A servo motor's power lead enters through a window in its side. Design the cover over that window, which also carries the lead. The origin is the window's centre on a flat pad; X runs round the motor, Y along its axis.

The window is about 19.5 mm square. The pad has M3 threads at X = ±15, Y = ±10, for cap screws with 5.5 mm heads. A rubber gasket 1 mm thick lies between and should end up at 0.8. An earth screw at X = -14, Y = 0 stands 3.5 mm high and must be covered.

The lead leaves straight outward at the centre through a 9 mm hole, in a rubber bush. A clamp holds the bush with two M3 screws, 23 mm apart; you may turn it as you like. Stay within 15 mm of the centre along Y and 15 mm above the pad. IP67, hosed down. 20,000 a year.

The tight spot is the clamp: its threads must not break through into the sealed room. I turn it by 45 degrees, so that both screws land over two opposite corners, which I leave solid. Their drillings go 7.5 mm deep in a box 8.5 mm high. The other two corners stay hollowed, and one bay of the room covers the earth screw.

The box is 42 by 29 mm with 2.2 mm walls. Its four fixing screws sit in open pockets outside the room, so water at their heads meets the gasket before it reaches the cores. Round each screw a foot of 0.8 mm lands on the pad. The feet stop the gasket at a squeeze of one fifth, however hard the screws are tightened.

It is die-cast in A380 to finished size, parted at the rim, with 2 to 4 degrees of draft. Only the two threads are cut afterwards. Then it is tumbled and painted.

CAD program (CadQuery, mm):

```python
"""Terminal box."""

import math
import cadquery as cq

CORE_DRAFT = 2
BOSS_DRAFT = 4
M3_CLEAR = 3.4
COVER_EDGE_R = 1
OUTLET_HOLE_D = 9
OUTLET_SCREW_Y = 11.5
OUTLET_TAP_DEEP = 5.5
BOX_L, BOX_W, BOX_H, BOX_R, BOX_WALL, BOX_EAR_T, BOX_DRAFT = 42, 29, 8.5, 4, 2.2, 2.7, 3
BOX_SCREW_X = 15
BOX_SCREW_Y = 10
BOX_POCKET_R = 3.2
BOX_FOOT_D = 5.4
BOX_CLAMP_TURN, BOX_BLOCK_X = 45, 5.2  # the clamp's threads lie in two solid corners, clear of the earth screw
BOX_FOOT_H = 0.8


def lean(height, degrees):
    return height * math.tan(math.radians(degrees))


def polar(r, degrees):
    return r * math.cos(math.radians(degrees)), r * math.sin(math.radians(degrees))


def spaced(count, first=0):
    return [first + k * 360 / count for k in range(count)]


def level(z):
    return cq.Workplane("XY", origin=(0, 0, z))


def outline(corners):
    """A sketch through corners (x, y, radius)."""
    points = [(x, y) for x, y, _ in corners]
    sketch = cq.Sketch().polygon([*points, points[0]])
    for x, y, radius in corners:
        sketch = sketch.reset().vertices(cq.selectors.NearestToPointSelector((x, y, 0))).fillet(radius)
    return sketch.reset()


def tapped(d, pitch, deep):
    """A blind tapped hole down from the origin: thread, run-out of the tap drill, and its point."""
    core, drilled = (d - pitch) / 2, deep + 3 * pitch
    return (
        cq.Workplane("XZ")
        .polyline([(0, 0), (d / 2, 0), (d / 2, -deep), (core, -deep), (core, -drilled), (0, -drilled - lean(core, 20))])
        .close()
        .revolve(360, (0, 0, 0), (0, 1, 0))
    )


BOX_SCREWS = [(x * BOX_SCREW_X, y * BOX_SCREW_Y) for x, y in ((1, 1), (-1, 1), (-1, -1), (1, -1))]
BOX_CLAMP_SCREWS = [polar(OUTLET_SCREW_Y, a) for a in spaced(2, BOX_CLAMP_TURN)]


def box_room(inset=0.0):
    """The room for the cores, which passes between the four screws; one of its bays covers the earth screw."""
    x0, y0 = (v - BOX_POCKET_R - BOX_WALL - inset for v in (BOX_SCREW_X, BOX_SCREW_Y))
    x1, y1 = (v / 2 - BOX_WALL - inset for v in (BOX_L, BOX_W))
    right, left = ([(x1, y0, 2 - inset), (x, y0, 3 + inset), (x, y1, 2 - inset)] for x in (BOX_BLOCK_X - inset, x0))
    half = [*right, *[(-x, y, r) for x, y, r in left[::-1]]]
    return outline([*half, *[(-x, -y, r) for x, y, r in half]])


def cast_terminal_box():
    """Z = 0 is the face on the gasket."""
    roof = BOX_H - BOX_WALL
    cover = cq.Sketch().rect(BOX_L, BOX_W).vertices().fillet(BOX_R).reset()
    pockets = (
        cq.Sketch()
        .push([(x + math.copysign(5, x), y + math.copysign(5, y)) for x, y in BOX_SCREWS])
        .rect(10 + 2 * BOX_POCKET_R, 10 + 2 * BOX_POCKET_R)
        .reset()
        .vertices()
        .fillet(BOX_POCKET_R)
        .reset()
    )
    room = (
        cq.Workplane("XY")
        .placeSketch(box_room(), box_room(lean(roof, BOX_DRAFT)).moved(cq.Location(cq.Vector(0, 0, roof))))
        .loft(ruled=True)
    )
    return (
        cq.Workplane("XY")
        .placeSketch(cover)
        .extrude(BOX_H, taper=CORE_DRAFT)
        .faces(">Z")
        .edges()
        .fillet(COVER_EDGE_R)
        .copyWorkplane(level(BOX_EAR_T))
        .placeSketch(pockets)
        .cutBlind(BOX_H, taper=-CORE_DRAFT)
        .cut(room)
        .edges(cq.selectors.BoxSelector((-BOX_L, -BOX_W, roof - 0.01), (BOX_L, BOX_W, roof + 0.01)))
        .fillet(0.55)
        .copyWorkplane(level(BOX_H))
        .circle(OUTLET_HOLE_D / 2)
        .cutBlind(-BOX_WALL, taper=BOSS_DRAFT)
        .copyWorkplane(level(0))
        .pushPoints(BOX_SCREWS)
        .circle(BOX_FOOT_D / 2)
        .extrude(-BOX_FOOT_H, taper=BOSS_DRAFT)
        .copyWorkplane(level(-BOX_FOOT_H))
        .pushPoints(BOX_SCREWS)
        .circle(M3_CLEAR / 2)
        .cutBlind(BOX_FOOT_H + BOX_EAR_T, taper=-BOSS_DRAFT)
    )


result = cast_terminal_box()
for x, y in BOX_CLAMP_SCREWS:
    result = result.cut(tapped(3, 0.5, OUTLET_TAP_DEEP).translate((x, y, BOX_H)))
```
